When the oven door is latched, its springs pull the latch keeper forward with 200 N. The keeper is screwed to thin sheet: a 1.5 mm front frame with a partition's 1.2 mm lip behind it. We need something behind that lip to take the screws and spread the pull, 600 a year.

All screws are M5 on one upright line, and reach 7.3 mm past the lip. Measured from mid-height, the keeper's two are at ±20 mm, and two more at ±195 mm join frame and partition.

The partition's bend begins 7.3 mm to one side of the screw line. Insulation begins 10.8 mm behind the lip. The sheets are about 518 mm high. The piece is slid in from above during assembly and can't be held with a spanner afterwards. It stays cool and dry.

Two loose nuts would pull on a small patch of thin sheet, and nobody could hold them. One long tapped bar takes all four screws and presses on the lip over 410 mm, most of the sheets' height.

It is S235 flat bar, 18 × 6 mm, sawn, then drilled and tapped M5 in a jig. Zinc plating of 5 µm protects it and leaves the threads usable, which powder would clog.

The thickness is set by bending. Suppose the sheets didn't help and only the end screws held: 100 N × 175 mm = 17.5 N m. At a hole, 13 mm of width remains, so 17,500 / (13 × 6² / 6) = 224 MPa, just under the 235 MPa yield. At 5 mm it would be 323 MPa. The 6 mm also gives each screw a full thread.

The holes lie 6 mm from one edge, not on the middle, so that edge clears the partition's bend by 1.3 mm.

CAD program (CadQuery, mm):

```python
"""Keeper bar, drawn lying down: x runs up from mid-height, and z = 0 lies on the partition's lip.
The screw line is at y = -3, and the partition's bend lies toward -y."""

import cadquery as cq

MULLION_SCREW_Z = 195
DOOR_T = 1.5
DOOR_Y = 643
DOOR_SCREW_Y = 614.5
SEAT_H = 15
SEAT_Y = DOOR_Y - DOOR_T - SEAT_H
BAR_W = 18
BAR_T = 6
BAR_HOLE_Y = DOOR_SCREW_Y - SEAT_Y + BAR_W / 2
KEEPER_SCREW_Z = 20
KEEPER_BAR_L, KEEPER_BAR_ZS = 410, (-MULLION_SCREW_Z, -KEEPER_SCREW_Z, KEEPER_SCREW_Z, MULLION_SCREW_Z)
length = KEEPER_BAR_L
screws = KEEPER_BAR_ZS

result = (
    cq.Workplane("XY")
    .box(length, BAR_W, BAR_T, centered=(True, True, False))
    .faces(">Z")
    .workplane(origin=(0, 0, 0))
    .pushPoints([(x, BAR_HOLE_Y) for x in screws])
    .hole(5)  # tapped M5
)
```
